Two of these finger buttons sit on the front of a desktop KVM adapter, so 6,000 are needed a year. Each covers the clear plunger of a lit switch. Distances are from the panel's outer face.

- Plunger nose: 5 mm diameter, 3.5 mm long, its tip 2 mm in front of the face.
- Behind the nose: a flange of 8 mm diameter, starting 1.5 mm behind the face.
- Panel: 0.8 mm thick, with a round hole of 8.5 mm.
- Motion: 0.3 mm inward at 1.8 N; the switch returns it. It must never rub on the panel.
- The lamp shines forward through the nose and must be seen from the front.
- The cap must stay on in use, although noses vary slightly in diameter.
- Indoor use, 0 to 40 °C, handled daily.

Black ABS, injection moulded, suits 6,000 small caps a year and keeps the lamp's light to a 3 mm window in the face.

The face is 1 mm thick and rests on the nose's tip, so the finger's force goes straight into the plunger. That puts it 3 mm proud of the panel, and still 2.7 mm when pressed. The cap is 4.4 mm long overall and ends 0.1 mm short of the flange, so the flange cannot hold the face off the tip.

At 7.5 mm across, it has about 0.5 mm of room all round in the panel. The 5.1 mm bore is loose on the nose. Six small ribs grip instead, each crushed by 0.1 mm, which takes up variation in the nose. Tapered lead-ins and a 0.3 mm chamfer start it straight.

Walls are about 1.1 to 1.2 mm, with 1° of draft outside. The mould parts at the sleeve's back edge, and the gate sits there, hidden behind the panel.

The part in CadQuery (millimetres):

```python
"""Button cap. Its face lies on z = 0, its sleeve below."""

import cadquery as cq

CAP_D = 7.5
CAP_LONG = 4.4
CAP_FACE = 1
CAP_ROUND = 0.7
CAP_DRAFT = 1
CAP_BORE, CAP_WINDOW = 5.1, 3
RIBS, RIB_D, RIB_LONG, RIB_CRUSH = 6, 0.4, 2, 0.1  # in the bore, each crushed by the nose
NOSE = (5, 0, 3.5)

cap = (
    cq.Workplane("XY", origin=(0, 0, -CAP_LONG))
    .circle(CAP_D / 2)
    .extrude(CAP_LONG, taper=CAP_DRAFT)
    .edges(">Z")
    .fillet(CAP_ROUND)
    .faces("<Z")
    .workplane()
    .cboreHole(CAP_WINDOW, CAP_BORE, CAP_LONG - CAP_FACE)
    .faces("<Z")
    .edges(cq.selectors.RadiusNthSelector(0))
    .chamfer(0.3)
)

rib = (
    cq.Workplane("XZ")
    .moveTo(0, -CAP_FACE)
    .lineTo(RIB_D / 2, -CAP_FACE)
    .lineTo(RIB_D / 2, -CAP_FACE - RIB_LONG)
    .lineTo(0.02, -CAP_FACE - RIB_LONG - 1)  # lead-in
    .lineTo(0, -CAP_FACE - RIB_LONG - 1)
    .close()
    .revolve(360, (0, 0, 0), (0, 1, 0))
)
ribs = (
    cq.Workplane("XY")
    .polarArray((NOSE[0] + RIB_D) / 2 - RIB_CRUSH, 0, 360, RIBS)
    .eachpoint(rib.val())
)

result = cap.union(ribs)
```
